- Surround of a drone's stop button. It guides the button, keeps it from falling out, and shows the light of a lamp inside.
- Datum: x = 0 mid-plane; y plus to the tail; z up from the soles of the drone's feet. All in mm.
- Canopy: wall 1.2, outer skin through (y -41.8, z 52), falling 7 degrees toward the nose. Round-ended opening 21.7 x 8.8, centred there, filled from inside.
- Button: 14 x 5.4, round-ended, centred at y -39.4, moving 0.25 along z. Its flange, 15.8 x 7.4, lies 2.6 below the skin.
- Lamp at y -49.3, on a floating board with its top at z 41.5, which this part may never touch.
- As the canopy goes on, whatever reaches down to the lamp passes between two cooling fins, 3.2 apart, with their tops at z 46.6.
- Finger force 5 N. 10,000 a year.

One clear piece can do all three jobs, so this is polycarbonate from a polished mould.

The body fills the canopy's opening flush with the skin. A flange of 23.9 x 11 mm, 1.05 mm thick, reaches 1.1 mm past the opening all round; it is bonded to the underside of the canopy and follows its 7 degree slope.

The button's hole is about 14.4 x 5.8 mm at the skin. That leaves 0.2 mm round the button, while the button's own flange is at least 0.6 mm too big on each side to pass.

A round pin runs down toward the lamp as a light pipe. It ends at z 43.3, 1.8 mm above the board, so that the board can float. It is 2 mm across at the tip and passes the fins with half a millimetre on each side.

CAD program (CadQuery, mm):

```python
"""Bezel."""

import math
import cadquery as cq

DRAFT = 1
WALL = 1.2
BEZEL_Y, BEZEL_L, BEZEL_W, BEZEL_Z, BEZEL_TILT = -41.8, 21.5, 8.6, 52, 7
BEZEL_DEPTH = 2.3
BUTTON_Y = -39.4
BUTTON_L = 14
BUTTON_W = 5.4
MAIN_Z = 40.5
MAIN_T = 1
LAMP_Y = -49.3


def post(x, y, d, z0, z1, draft=DRAFT):
    """Round post of diameter d at its low end z1, growing with draft toward its root at z0."""
    high = z0 - z1
    root = d / 2 + high * math.tan(math.radians(draft))
    return cq.Workplane(obj=cq.Solid.makeCone(d / 2, root, high, cq.Vector(x, y, z1), cq.Vector(0, 0, 1)))


def bezel_plane():
    """The nose slope at the bezel."""
    tilt = math.radians(BEZEL_TILT)
    return cq.Plane((0, BEZEL_Y, BEZEL_Z), (1, 0, 0), (0, -math.sin(tilt), math.cos(tilt)))


def oblong(y, length, width, draft=DRAFT):
    """An upright oblong through the nose slope; it narrows upward."""
    return (
        cq.Workplane("XY", origin=(0, y, BEZEL_Z - 6))
        .slot2D(length, width, 90)
        .extrude(10, taper=draft)
    )


def sloped(shape, top, bottom):
    """The part of a shape between two planes below the nose slope."""
    slab = cq.Workplane(bezel_plane()).workplane(offset=-bottom).rect(60, 60).extrude(bottom - top)
    return shape.intersect(slab)


def make_bezel():
    """Clear surround of the button, and light pipe of the lamp."""
    surround = sloped(oblong(BEZEL_Y, BEZEL_L + 0.1, BEZEL_W + 0.1), 0, WALL + 0.5)
    flange = sloped(oblong(BEZEL_Y, BEZEL_L + 2.4, BEZEL_W + 2.4, 0), WALL + 0.05, BEZEL_DEPTH)
    return (
        surround
        .union(flange)
        .union(post(0, LAMP_Y, 2, BEZEL_Z - 2.5, MAIN_Z + MAIN_T + 1.8))
        .cut(oblong(BUTTON_Y, BUTTON_L + 0.6, BUTTON_W + 0.6))
    )


result = make_bezel()
```
